The overload release of a 10 A breaker needs an element that is heated by the phase current and bends down until it trips a lever. Distances run forward from the front edge of its steel support.

- Support: a flat tail above the element, 4 mm wide, reaching 4.3 mm back from the edge. A setting screw presses up from below, 1.2 mm behind the edge.
- Trip lever: its finger is below the element at about 25 mm and starts 0.2 mm to one side of the middle. It needs 1.3 N, and trips when the heat alone would bow the element 1.35 mm there.
- Hold at 10.5 A, trip at 12 A, for years.
- The current leaves by a copper braid welded on top at 22.9 mm.
- The whole pole may give off 2 W at 10 A.
- 3,000,000 pieces a year.

Heat rises with the square of the current: (12/10.5)² = 1.31 times from hold to trip. I aim for a bow of 1.15 mm at 10.5 A, which then gives 1.5 mm at 12 A, either side of the 1.35 mm trip point. Both bows are estimates to be tested.

The element is a plain strip, 32 x 4.5 x 0.8 mm, blanked from roll-bonded bimetal with the more expanding layer on top, so that it bends down. A length of 4.3 mm is brazed to the tail and 27.7 mm is free, which reaches past the finger. The width gives the off-centre finger about 2 mm of contact.

At 1.1 µΩ·m the heated length has 1.1 × 22.9/3.6 = 7 mΩ, or 0.7 W at 10 A, inside the pole's allowance. The finger's load bends the root with 1.3 × 25/(4.5 × 0.8²/6), about 68 MPa. A thinner strip would yield more to that load and lose travel.

CAD program (build123d, mm):

```python
"""Bimetal. It bows 1.15 at the finger at 10.5 A and 1.5 at 12 A; idle gap, latch and its own give take 1.35.

The origin is the middle of the strip. The support's front edge is at x = 11.7; forward is -x and up is +z.
"""

from build123d import *

BIMETAL_T = 0.8
BIMETAL_W = 4.5
BIMETAL_L = 32


def outline(*points):
    """A polygon; a third number rounds that corner."""
    with BuildSketch() as shape:
        with BuildLine():
            Polyline([tuple(p)[:2] for p in points], close=True)
        make_face()
        for x, y, *radius in points:
            if any(radius):
                fillet(shape.vertices().sort_by_distance((x, y, 0))[0], radius[0])
    return shape.sketch


def bimetal_outline():
    return [(x * BIMETAL_L / 2, y * BIMETAL_W / 2, 0.5) for x, y in ((1, 1), (-1, 1), (-1, -1), (1, -1))]


with BuildPart() as bimetal:
    with BuildSketch():
        add(outline(*bimetal_outline()))
    extrude(amount=BIMETAL_T / 2, both=True)

result = bimetal.part
```
